- The removable rear part of a chain case on a field robot. A farm worker takes it off to the rear, with hand tools, to open the chain's connecting link.
- Datum: the chain wheel's axis. The case leans forward by 20 degrees toward the pinion. It is 21 mm wide, with a rim whose inside has a radius of 81 mm round the wheel and 2.5 mm of thickness. At the rear the rim runs straight from there to a radius of 48 mm about a point 252 mm up the line to the pinion and 1 mm behind it.
- The case's front half, which has a 4 mm drain under the wheel, ends on the plane through both axes; its upper rear part begins 110 mm up that line. This cover must also hold that part's lower end.
- A turning hub of 72 mm enters from outboard and ends at the chain wheel. The robot's left and right cases take the same cover.
- A skid lies 1 mm under the case; behind the plane through the axes its top runs on straight to the rear, rising by 20 degrees. Above, the robot's rear cover ends 147 mm over the axis, 22 to 25 mm rearward.
- A 10 mm frame plate stands inboard. Screws of 4.8 x 22 come through it at 73 rearward, 51 down and 81 rearward, 37 up.
- The chain is checked and oiled without removing the cover, through a hole shut by a 32 x 12 mm oblong grommet for a 2.5 mm wall.
- Soil and water. 60 a year.

The cover continues the case's shape, so it has the same 21 mm width, a 2.5 mm rim and 1.5 mm sides. It is printed in PA12, which gives shell, bosses and lip in one piece without a mould.

It ends on the plane through the axes and 110 mm up the line, so it pulls straight off, square to that line: to the rear and 20 degrees up, between skid and rear cover. Pulled level, it meets the skid after 3 mm. The half-round openings in its sides clear the hub by 1 mm.

At the upper seam a 2 mm lip reaches 8 mm over the outside of the next part's rim, with 0.2 mm of play. It keeps off soil thrown from below and holds that part's lower end, and it slides off with the cover. But its gap opens upward, so water that runs down the upper part's rim can seep into the case; it leaves by the drain in the front half.

Two 14 mm bosses with 3.7 mm holes stand outside the rim. The screws cut their own thread there, with 12 mm of grip beyond the frame plate. The 32 x 12 mm window lies in the straight rear stretch of the rim, where a hand reaches it.

The part in CadQuery (millimetres):

```python
"""Chain cover. Behind the chain wheel. With its two screws out it comes off to the rear, under the rear cover, and lays the connecting link open.

The origin is on the chain wheel's axis, in the middle of the width. The part is drawn with x up the line to the pinion, and turned by 45 degrees at the end for the printer."""

from math import acos, atan2, cos, hypot, pi, radians, sin
import cadquery as cq

VENT_AT = (775, 400)
BELT_T = 10
CLEAT_H = 18
WHEEL_R = 75
ROAD_Z = CLEAT_H + BELT_T + WHEEL_R
RAIL_Z = ROAD_Z + 50
DRIVE_X = 864
FRAME_IN = 100
BARREL_D = 72
CHAIN_V = -89.5
MOTOR_X = VENT_AT[0]
MOTOR_Z = 392
SLIDE_ANGLE, MOTOR_SLIDE = 135, (-3, 14)  # up and forward: 12.7 mm on the centres, 3% of the chain
CHAIN_ANGLE, CHAIN_SPAN = atan2(MOTOR_Z - RAIL_Z, MOTOR_X - DRIVE_X), hypot(MOTOR_X - DRIVE_X, MOTOR_Z - RAIL_Z)
CASE_HALF = FRAME_IN + CHAIN_V
CASE_SIDE = 1.5
CASE_RIM = 2.5
CASE_ROOM = (81, 48)
CASE_GAP = 1
CASE_TURN = 45
CASE_SEAM, CASE_LAP, LAP_T, LAP_PLAY, CHAIN_COVER_BOSS, CHAIN_COVER_SCREWS = 110, 8, 2, 0.2, 14, [(937, 102), (945, 190)]
PEEP_AT, PEEP_SIZE = 70, (32, 12)  # the window for checking and oiling the chain, along the case's rear rim


def wraps(wheels):
    """For a belt that runs anticlockwise round wheels (x, z, r, ...): the angles at which it meets and leaves each."""
    leaves = [atan2(b[1] - a[1], b[0] - a[0]) - acos((a[2] - b[2]) / hypot(b[0] - a[0], b[1] - a[1])) for a, b in zip(wheels, wheels[1:] + wheels[:1])]
    return [(meet, meet + (leave - meet) % (2 * pi)) for meet, leave in zip(leaves[-1:] + leaves, leaves)]


def on_wheel(wheel, angle, grow=0):
    return wheel[0] + (wheel[2] + grow) * cos(angle), wheel[1] + (wheel[2] + grow) * sin(angle)


def belted(wheels, half, grow=0):
    """The area that a belt round the wheels shuts in, made solid to half on both sides."""
    arcs = [[on_wheel(w, t, grow) for t in (a, (a + b) / 2, b)] for w, (a, b) in zip(wheels, wraps(wheels))]
    path = cq.Workplane("XY").moveTo(*arcs[0][0])
    for arc, following in zip(arcs, arcs[1:]):
        path = path.threePointArc(*arc[1:]).lineTo(*following[0])
    return path.threePointArc(*arcs[-1][1:]).close().extrude(half, both=True)


def band(wheels, inner, outer):
    """A belt as wide as the case, from inner to outer about its pitch line."""
    return belted(wheels, CASE_HALF, outer).cut(belted(wheels, CASE_HALF, inner))


def rear(start, end):
    """The block behind both axes, from start to end along the case."""
    return cq.Workplane("XY").box(end - start, CHAIN_SPAN, 2 * CASE_HALF).translate(((start + end) / 2, -CHAIN_SPAN / 2, 0))


def slid(along):
    """A point in side view, measured along the motor's slide."""
    return MOTOR_X + along * cos(radians(SLIDE_ANGLE)), MOTOR_Z + along * sin(radians(SLIDE_ANGLE))


def in_case(x, z):
    """A point of the side view as the chain case has it: from the sprocket's axis, with x toward the motor's."""
    u, w = x - DRIVE_X, z - RAIL_Z
    return u * cos(CHAIN_ANGLE) + w * sin(CHAIN_ANGLE), w * cos(CHAIN_ANGLE) - u * sin(CHAIN_ANGLE)


CASE_WHEELS = [(0, 0, CASE_ROOM[0])] + [(*in_case(*slid(along)), CASE_ROOM[1]) for along in MOTOR_SLIDE]
REAR_RIM = wraps(CASE_WHEELS)[0][1]  # the way that the rear straight of the rim looks
RIM_OUT, RIM_UP = cq.Vector(cos(REAR_RIM), sin(REAR_RIM), 0), cq.Vector(-sin(REAR_RIM), cos(REAR_RIM), 0)
PEEP = cq.Plane(origin=RIM_OUT * (CASE_ROOM[0] + CASE_RIM) + RIM_UP * PEEP_AT, xDir=RIM_UP, normal=RIM_OUT)

bosses = (
    cq.Workplane("XY")
    .pushPoints([in_case(*spot) for spot in CHAIN_COVER_SCREWS])
    .circle(CHAIN_COVER_BOSS / 2)
    .circle(3.7 / 2)
    .extrude(CASE_HALF, both=True)
)
lip = band(CASE_WHEELS, CASE_RIM + LAP_PLAY, CASE_RIM + LAP_PLAY + LAP_T).intersect(rear(CASE_SEAM - CASE_LAP, CASE_SEAM + CASE_LAP))
root = band(CASE_WHEELS, 1, CASE_RIM + 1).intersect(rear(CASE_SEAM - CASE_LAP, CASE_SEAM))

cover = (
    belted(CASE_WHEELS, CASE_HALF, CASE_RIM)
    .union(bosses)
    .cut(belted(CASE_WHEELS, CASE_HALF - CASE_SIDE))
    .cut(cq.Workplane("XY").circle(BARREL_D / 2 + CASE_GAP).extrude(CASE_HALF, both=True))
    .intersect(rear(-CHAIN_SPAN, CASE_SEAM))
    .union(root)
    .union(lip)
    .cut(cq.Workplane(PEEP).slot2D(*PEEP_SIZE).extrude(-CASE_RIM))
)

# It lies corner to corner in the printer.
result = cover.rotate((0, 0, 0), (0, 0, 1), CASE_TURN)
```
